The innermost of three concentric shafts in a robot's forearm, this one drives the tool's rotation at up to 5,350 rpm and 9.9 N m. Counting forwards from the rear face of its spur gear (bore 12 mm, 0 to 15), it runs inside a tube of 15 mm bore from 21 to 913 mm, in a 12 mm needle bearing at each end of the tube and two bronze steady bushes centred at about 319 and 616; a mitre gear with a 12 mm bore sits from 919 to 939. The tube is 25 mm outside and turns in plain bushes centred at 52 and 851, inside an outer tube of 28 mm bore, and in a ball bearing at about 914. Both gears must be held endways: a 4 mm thrust bearing lies between each gear and the tube, the front one against a 2 mm web of the tube's own mitre gear, the rear one with a 2 mm spring washer that takes up the play, and a 0.5 mm shim behind the spur gear sets the washer's height. The yearly need is 12.

Needles run directly on this shaft, so it is hardened bar, ground to h6 at 12 mm and cut to 945 mm. Only the snap-ring grooves and keyseats are machined.

Whirling is the danger in a shaft this slim. Over the 880 mm between needle bearings it would whirl near 1,900 rpm, well below running speed. With the two bushes the longest span is 297 mm, and the limit would rise to about 16,000 rpm if the tube stayed straight. It does not: tube and shaft together whirl at about 4,200 rpm if only the rear plain bush and the ball bearing hold the tube, 862 mm apart, and at 7,300 rpm at best, if the front plain bush has no play. The running speed lies in that range. So the outer tube's designer is asked for a bronze bush of 25.1 mm bore, 27.9 mm outside and 20 mm long, glued into that tube at about 450; the limit is then near 7,900 rpm, that of all three shafts bending together. This shaft stays the same with the bush, but without it must be kept well below 4,200 rpm.

Strength is ample: even a 9.5 mm round, what a keyseat leaves across the shaft, sees 59 MPa at 9.9 N m. The shaft winds up by about 3° at that torque, which the gearing after it reduces 146 times.

Each gear has a 4 × 4 × 14 mm key. One groove lies behind the shim and one beyond the mitre gear, each with about 1.5 to 2 mm of shaft outside it.

CAD program (CadQuery, mm):

```python
"""J6 drive shaft. z runs forwards from its rear end, which lies 3 mm behind the spur gear's rear face."""

import cadquery as cq

KEYS = {12: (4, 4, 2.5, 14)}  # shaft: width, height, sunk, length
TIGHT = 0.04
SNAP_RINGS = {12: (11.4, 1, 1.3)}  # series SW; shaft: groove, thickness, radial width
RING_PLAY = 0.1
RING_LAND = 3
SHIM = (18, 12, 0.5)
FOREARM = 1280
WRIST_MOTORS = {"J6": (225, 154)}  # angle about the forearm, gear plane
WRIST_WHEELS = {"J6": {"width": 15, "bore": 12}}
APEX = 176
SMALL_BEVEL = {"face": 11, "seat": 16}  # lengths from the apex
KEY_INSET = 8
APEX_X = FOREARM - APEX


def ringed(d, start, end):
    """The snap rings on both sides of what lies from start to end."""
    return start - SNAP_RINGS[d][1], end


def both(span, middle=0):
    return middle - span / 2, middle + span / 2


def keyseat(d, z):
    """A DIN 6885 keyseat on the +x side of a shaft."""
    width, height, sunk, length = KEYS[d]
    plane = cq.Plane(origin=(d / 2 - sunk, 0, z), xDir=(0, 0, 1), normal=(1, 0, 0))
    return cq.Workplane(plane).slot2D(length, width - TIGHT / 2).extrude(height)


def groove(d, z):
    """A snap ring's groove, for a ring whose nearer face lies at z."""
    groove_d, thickness, _ = SNAP_RINGS[d]
    start, end = both(thickness + RING_PLAY, z + thickness / 2)
    return cq.Workplane("XY", origin=(0, 0, start)).circle(d).circle(groove_d / 2).extrude(end - start)


d = WRIST_WHEELS["J6"]["bore"]
hub_start = WRIST_MOTORS["J6"][1]
hub_end = hub_start + WRIST_WHEELS["J6"]["width"]
start = hub_start - RING_LAND
end = APEX_X - SMALL_BEVEL["face"] + RING_LAND
keys = ((hub_start + hub_end) / 2, APEX_X - SMALL_BEVEL["seat"] - KEY_INSET)  # the middle of each key
rings = ringed(d, hub_start - SHIM[2], APEX_X - SMALL_BEVEL["face"])  # the nearer face of each snap ring

length = end - start
part = cq.Workplane("XY").circle(d / 2).extrude(length)
for z in keys:
    part = part.cut(keyseat(d, z - start))
for z in rings:
    part = part.cut(groove(d, z - start))

result = part
```
